To change the flint in this lighter, the user takes off the base cap and turns this screw out with the fingers. It closes a tube tapped M3 x 0.5 for 7 mm, and carries a spring of 1.5 mm bore that presses with 3.2 to 4.5 N and must come out with it. The spring's end belongs 5.5 mm inside the tube. A nylon washer, 2.7 x 5 x 0.5 mm, seals against the tube's end and mustn't get lost. Below the tube's end, the rim of the open body is 4.0 mm away and the floor of the fitted cap 5.4 mm; the cap's wall is 2.8 mm from the screw's axis. It sits in petrol vapour. We make 20,000 lighters a year, with one screw in each.

Fingers need something to hold, so the head is as long as the cap allows: 4.5 mm, which with the washer leaves 0.4 mm to the cap's floor. It stands 1 mm out of the open body. It is 5 mm wide with 24 fine grooves, and a 1 mm slot helps if it sticks.

Behind the head is a 1 mm neck, 2.4 mm thick. The washer turns freely there but can't slip off over the 3 mm thread, which is 5 mm long. With the washer on, the neck's last 0.5 mm must enter the tapped end, which is only 2.46 to 2.60 mm wide inside the thread. At 2.68 mm, the thread's pitch diameter, the neck would jam there before the washer seals; at 2.4 mm it passes.

Beyond the thread, a stem of 1.55 mm grips the spring's 1.5 mm end coils, so screw and spring come out as one. It continues as a 1.4 mm pilot, 5 mm long with the stem, that keeps the spring straight as it enters the tube.

C260 brass suits cold heading, and thread and grooves are rolled, which wastes no metal. Only the neck is turned, before the thread is rolled.

CAD program (FreeCAD, mm):

```python
"""Flint screw, drawn head up; in the lighter its head points down.

z = 0 is the head's face against the washer, 0.5 mm below the tube's end.
"""

import math

import FreeCAD as App
import Part
from FreeCAD import Vector

EDGE = 0.15
PITCH = 0.5
SCREW_D, SCREW_L, SCREW_NECK_L, SCREW_SLOT_W, SCREW_SLOT_H = 3, 6, 1, 1, 0.9  # M3
SCREW_HEAD_D = 5
SCREW_HEAD_H = 4.5
GRIPS = 24
GRIP_DEPTH = 0.1
PILOT_D, PILOT_L = 1.4, 5  # guides the spring into the tube
STEM_D = 1.55
STEM_L = 1.8
SCREW_NECK_D = SCREW_D - 1.2 * PITCH  # 2.4: enters the tube's thread, 2.46 wide at its tightest
ROUND = 0.3


def lines(*points):
    return Part.makePolygon([Vector(r, 0, z) for r, z in points]).Edges


def rounding(r, z, start):
    """A quarter circle of radius ROUND about (r, z), counterclockwise from start degrees."""
    angles = [math.radians(start + a) for a in (0, 45, 90)]
    points = [Vector(r + ROUND * math.cos(a), 0, z + ROUND * math.sin(a)) for a in angles]
    return Part.Arc(*points).toShape()


# A half section (r, z) revolved about z.
bottom = lines(
    (0, SCREW_HEAD_H),
    (0, -SCREW_L - PILOT_L),
    (PILOT_D / 2 - ROUND, -SCREW_L - PILOT_L),
)
side = lines(
    (PILOT_D / 2, -SCREW_L - PILOT_L + ROUND),
    (PILOT_D / 2, -SCREW_L - STEM_L - EDGE),
    (STEM_D / 2, -SCREW_L - STEM_L),
    (STEM_D / 2, -SCREW_L),
    (SCREW_D / 2, -SCREW_L),
    (SCREW_D / 2, -SCREW_NECK_L),
    (SCREW_NECK_D / 2, -SCREW_NECK_L),
    (SCREW_NECK_D / 2, 0),
    (SCREW_HEAD_D / 2, 0),
    (SCREW_HEAD_D / 2, SCREW_HEAD_H - ROUND),
)
top = lines((SCREW_HEAD_D / 2 - ROUND, SCREW_HEAD_H), (0, SCREW_HEAD_H))
section = Part.Wire(
    bottom
    + [rounding(PILOT_D / 2 - ROUND, -SCREW_L - PILOT_L + ROUND, -90)]
    + side
    + [rounding(SCREW_HEAD_D / 2 - ROUND, SCREW_HEAD_H - ROUND, 0)]
    + top
)
screw = Part.Face(section).revolve(Vector(0, 0, 0), Vector(0, 0, 1), 360)

slot = Part.makeBox(
    SCREW_HEAD_D,
    SCREW_SLOT_W,
    SCREW_SLOT_H,
    Vector(-SCREW_HEAD_D / 2, -SCREW_SLOT_W / 2, SCREW_HEAD_H - SCREW_SLOT_H),
)

grip = Part.Face(
    Part.makePolygon(
        [
            Vector(0, 0, 0),
            Vector(2 * GRIP_DEPTH, -2 * GRIP_DEPTH, 0),
            Vector(2 * GRIP_DEPTH, 2 * GRIP_DEPTH, 0),
            Vector(0, 0, 0),
        ]
    )
).extrude(Vector(0, 0, SCREW_HEAD_H))
grip.translate(Vector(SCREW_HEAD_D / 2 - GRIP_DEPTH, 0, 0))
grips = [grip.rotated(Vector(0, 0, 0), Vector(0, 0, 1), i * 360 / GRIPS) for i in range(GRIPS)]

result = screw.cut(slot).cut(grips)
Part.show(result)
```
